A hand lever on top of a gear case throws a dog clutch deep inside it. This part carries the movement down.
- Datum: the axis of the lower of two parallel 16 mm rods, and the middle of the clutch's groove with the clutch out. The upper rod is 150 mm above the lower.
- Clutch: axis parallel to the rods, 177 mm below and 95 mm behind the datum. Its groove is 10.3 mm wide, with a 40 mm neck. It turns.
- Lever: ends in a 16 mm ball, 199 mm above the datum and 53 mm to the left. It pushes with up to 160 N.
- Stroke: 9 mm to the left, ended by fixed lugs on the lower rod, whose faces are 181 mm left and 88 mm right of the datum.
- The lower rod has detent notches; the one for "out" is 22 mm left of the datum.
- A pin 37 mm to the left and 125 mm above must work a switch in front.
- Oil mist; 60 a year.

The push comes in 199 mm above the rod and leaves 177 mm below it, so the danger is jamming. With friction of 0.15 a boss 72 mm long would pass on about a tenth of the push. I make it 260 mm, which passes on nearly two thirds. It is also exactly 9 mm shorter than the gap between the lugs, so it ends the stroke.

The upper rod only stops the part from turning. Its short boss is bored 16.2 mm, so that two rods cannot fight each other.

Arm, bosses and yoke are one sand casting, laid flat. I choose ductile iron because the yoke's legs are only 10 mm thick and feel the knock when dogs meet. They have 0.3 mm of play in the groove, and the 41 mm mouth clears the neck.

The slot for the ball is 16.1 mm wide. A cross boss takes the detent's ball, spring and M10 plug, and a 10 mm hole takes the switch pin. Both rod bores are gun-drilled. Four small holes hold the casting for milling.

The part in CadQuery (millimetres):

```python
"""Shifter."""

import math
import cadquery as cq

END_PLAY = 0.2
FEED_BACK = 55
DOG_H = 7
CLUTCH_L = 46
CLUTCH_STROKE = 9
CLUTCH_GROOVE = 10
CLUTCH_NECK = 40
DRAFT = 1.5
FEED_Y = -270
FEED_Z = 398
FEED_IN_X = -300
FEED_CLUTCH_X = FEED_IN_X + FEED_BACK + CLUTCH_STROKE + CLUTCH_L + DOG_H + END_PLAY
SHIFTER_X = (-365, -105)
SHIFTER_Z = 575
SHIFTER_GUIDE_Z = 725
SHIFTER_ROD_D = 16
DETENT_X = -215
DETENT_BOSS = 42
FINGER_D = 10
CASE_TOP = 785
LEVER_AT = cq.Vector(-255, -365, 808)
LEVER_LEAN = 15
LEVER_ARM = 35
SHIFTER_STRIKER = (-230, LEVER_AT.y + 9, 700)  # holds the feed switch shut while the feed is out

LEVER_TAIL = LEVER_AT + cq.Vector(math.sin(math.radians(LEVER_LEAN)), 0, -math.cos(math.radians(LEVER_LEAN))) * LEVER_ARM
FORK_FLOOR, FORK_TOP = LEVER_TAIL.z - 13, CASE_TOP - 5
DETENT_AT = (DETENT_X, LEVER_AT.y, SHIFTER_Z)
YOKE_AT = cq.Vector(FEED_CLUTCH_X - CLUTCH_GROOVE, FEED_Y, FEED_Z)
YOKE_Y, YOKE_HALF, YOKE_MOUTH = (FEED_Y - 32, FEED_Y + 16), 34, CLUTCH_NECK + 1
GUIDE_X, GUIDE_BORE = (-272, -200), SHIFTER_ROD_D + 0.2
FIXTURE_HOLES = [(-197, 465), (-222, 540), (-190, 540), (-242, 680)]  # hold the shifter while it is milled


def shifter_casting():
    groove, foot = YOKE_AT.x, FEED_Z - YOKE_HALF - 6
    arm = [
        (groove - 15, foot),
        (groove + 15, foot),
        (groove + 18, SHIFTER_Z),
        (LEVER_TAIL.x + 18, FORK_TOP),
        (LEVER_TAIL.x - 18, FORK_TOP),
        (groove - 50, SHIFTER_Z),
    ]
    arm_outline = (
        cq.Sketch()
        .polygon(arm + arm[:1])
        .vertices("<Y").fillet(8)
        .reset()
        .vertices(">Y").fillet(3)
        .reset()
    )
    web = (
        cq.Workplane("XZ", origin=(0, LEVER_AT.y, 0))
        .placeSketch(arm_outline)
        .extrude(8, taper=2)
        .mirror("XZ", (0, LEVER_AT.y, 0), union=True)
    )
    rod_boss = (
        cq.Workplane("YZ", origin=(SHIFTER_X[0], LEVER_AT.y, SHIFTER_Z))
        .circle(16)
        .extrude(SHIFTER_X[1] - SHIFTER_X[0])
    )
    guide_boss = (
        cq.Workplane("XY", origin=(0, LEVER_AT.y, SHIFTER_GUIDE_Z))
        .polyline([(GUIDE_X[0], 0), (GUIDE_X[0] + 4, 16), (GUIDE_X[1] - 4, 16), (GUIDE_X[1], 0)])
        .close()
        .revolve(360, (0, 0, 0), (1, 0, 0))
    )
    yoke = (
        cq.Workplane("ZX", origin=(groove, LEVER_AT.y, FEED_Z))
        .placeSketch(cq.Sketch().rect(2 * YOKE_HALF, 20).vertices().fillet(4).reset())
        .extrude(YOKE_Y[1] - LEVER_AT.y, taper=DRAFT)
    )
    detent_boss = (
        cq.Workplane("XY", origin=DETENT_AT)
        .polyline([(0, 0), (11, 0), (10, DETENT_BOSS), (0, DETENT_BOSS)])
        .close()
        .revolve(360, (0, 0, 0), (0, 1, 0))
    )
    return rod_boss.union(guide_boss).union(web).union(yoke).union(detent_boss)


def make_shifter():
    """Its long boss slides on the lower rod, and the upper rod keeps it from turning. The lever's tail stands in the slot at the top; the yoke straddles the clutch sleeve.
    Drawn in the machine's frame, with x to the right, y to the back and z up: the brief's datum lies at (-192.8, -365, 575)"""
    slot_top = CASE_TOP + 5
    lever_slot = (
        cq.Workplane("XY", origin=(LEVER_TAIL.x, LEVER_AT.y, (FORK_FLOOR + slot_top) / 2))
        .box(2 * 8.05, 16, slot_top - FORK_FLOOR)
        .edges("|Y")
        .fillet(4.5)
    )
    finger_sides = (
        cq.Workplane("XY", origin=(YOKE_AT.x, sum(YOKE_Y) / 2, FEED_Z))
        .rarray(FINGER_D / 2 + 12, 1, 2, 1)
        .box(12 - FINGER_D / 2, YOKE_Y[1] - YOKE_Y[0], 2 * YOKE_HALF)
    )
    mouth = (
        cq.Workplane("YZ", origin=(YOKE_AT.x - 10, YOKE_AT.y + 15, YOKE_AT.z))
        .slot2D(YOKE_MOUTH + 30, YOKE_MOUTH)
        .extrude(20)
    )
    rod_bore = (
        cq.Workplane("YZ", origin=(SHIFTER_X[0], LEVER_AT.y, SHIFTER_Z))
        .circle(SHIFTER_ROD_D / 2)
        .extrude(SHIFTER_X[1] - SHIFTER_X[0])
    )
    guide_bore = (
        cq.Workplane("YZ", origin=(GUIDE_X[0], LEVER_AT.y, SHIFTER_GUIDE_Z))
        .circle(GUIDE_BORE / 2)
        .extrude(GUIDE_X[1] - GUIDE_X[0])
    )
    detent_end = cq.Workplane("XZ", origin=(DETENT_X, LEVER_AT.y + DETENT_BOSS, SHIFTER_Z))
    detent_bore = detent_end.circle(8.5 / 2).extrude(DETENT_BOSS)
    detent_thread = detent_end.circle(10 / 2).extrude(16)
    striker_hole = cq.Workplane("XZ", origin=SHIFTER_STRIKER).circle(FINGER_D / 2).extrude(18)
    fixture_holes = (
        cq.Workplane("XZ", origin=(0, LEVER_AT.y + 8, 0))
        .pushPoints(FIXTURE_HOLES)
        .circle(9 / 2)
        .extrude(16)
    )
    return (
        shifter_casting()
        .cut(lever_slot)
        .cut(finger_sides)
        .cut(mouth)
        .cut(rod_bore)
        .cut(guide_bore)
        .cut(detent_bore)
        .cut(detent_thread)
        .cut(striker_hole)
        .cut(fixture_holes)
    )


result = make_shifter()
```
